An over-centre latch holds each folding arm of a drone spread. Its pivot has to be adjustable, so that wear and tolerances can be taken up.

Heights are from the middle of the latch:
- Arm's lug: 5.5 mm hole, 14 mm high. The latch turns 10° here.
- Latch cheeks: from 7.1 to 10 mm above and below. Upper hole 6.5 mm, lower hole 4 mm, on one axis.
- Adjustment: the latch shifts 0.4 mm either way against the lug, and is then locked by an M4 lock nut, 5 mm high, under the lower cheek.
- The pin goes in from above and is set with a hexagon key.
- Pull between lug and cheeks: 1.8 kN at full thrust.
- Greased, outdoors; 200 a year.

An eccentric gives the adjustment in one piece. Head and stud share an axis in the cheeks, and the 5.47 mm length between them, which turns in the lug, stands 0.4 mm off it.

The eccentric reaches 3.14 mm from the main axis, so it just passes the upper hole of 3.25 mm radius. The head fills that hole afterwards. Below, the eccentric's end forms a shoulder on the lower cheek, and the nut clamps the cheek against it.

The 3.97 mm stud is the weakest section. Half the pull on 12.4 mm² gives 73 MPa in shear, which heat-treated 42CrMo4 bears easily. Stud and head are turned in one chucking, the eccentric in an offset collet. The 3 mm hexagon is broached 2.5 mm deep into a drilled hole, and the pin is nickel plated against rust.

CAD program (CadQuery, mm):

```python
"""Latch pin. Head and stud lie in the latch's cheeks, and the eccentric between them in the arm's lug."""

import math
import cadquery as cq

LEAD_IN = 0.5
HINGE_PLAY = 0.1
PIN_PLAY = 0.03
PIN_EDGE = 0.3
PIN_KEY, PIN_KEY_DEPTH, PIN_KEY_HOLE = 3, 2.5, 3.5  # hexagon socket: across flats, depth, and the depth drilled for it
RIB_H = 14
LATCH_H = 20
LATCH_PIN_D, LATCH_HEAD_D, LATCH_STUD_D, LATCH_THROW, LATCH_THREAD_Z = 5.5, 6.5, 4, 0.4, (-16.5, -9)
CHEEK_Z = RIB_H / 2 + HINGE_PLAY


def turned(points):
    """Revolves the half section (radius, height) about z."""
    return cq.Workplane("XZ").polyline(points).close().revolve(360, (0, 0), (0, 1))


def key_socket(body, top):
    mouth = cq.Workplane("XY", origin=(0, 0, top))
    drilled = mouth.circle(PIN_KEY / 2).extrude(-PIN_KEY_HOLE)
    hexagon = mouth.polygon(6, PIN_KEY / math.cos(math.pi / 6)).extrude(-PIN_KEY_DEPTH)
    return body.cut(drilled).cut(hexagon)


thread_r = LATCH_STUD_D / 2
stud_r = (LATCH_STUD_D - PIN_PLAY) / 2
head_r = (LATCH_HEAD_D - PIN_PLAY) / 2

stud = turned([
    (0, LATCH_THREAD_Z[0]),
    (thread_r - LEAD_IN, LATCH_THREAD_Z[0]),
    (thread_r, LATCH_THREAD_Z[0] + LEAD_IN),
    (thread_r, LATCH_THREAD_Z[1]),
    (stud_r, LATCH_THREAD_Z[1]),
    (stud_r, -CHEEK_Z),
    (0, -CHEEK_Z),
])
head = turned([
    (0, LATCH_H / 2),
    (head_r - PIN_EDGE, LATCH_H / 2),
    (head_r, LATCH_H / 2 - PIN_EDGE),
    (head_r, CHEEK_Z),
    (0, CHEEK_Z),
])

pin = (
    cq.Workplane("XY", origin=(0, -LATCH_THROW, -CHEEK_Z))
    .circle((LATCH_PIN_D - PIN_PLAY) / 2)
    .extrude(2 * CHEEK_Z)
    .union(stud)
    .union(head)
)
result = key_socket(pin, LATCH_H / 2)
```
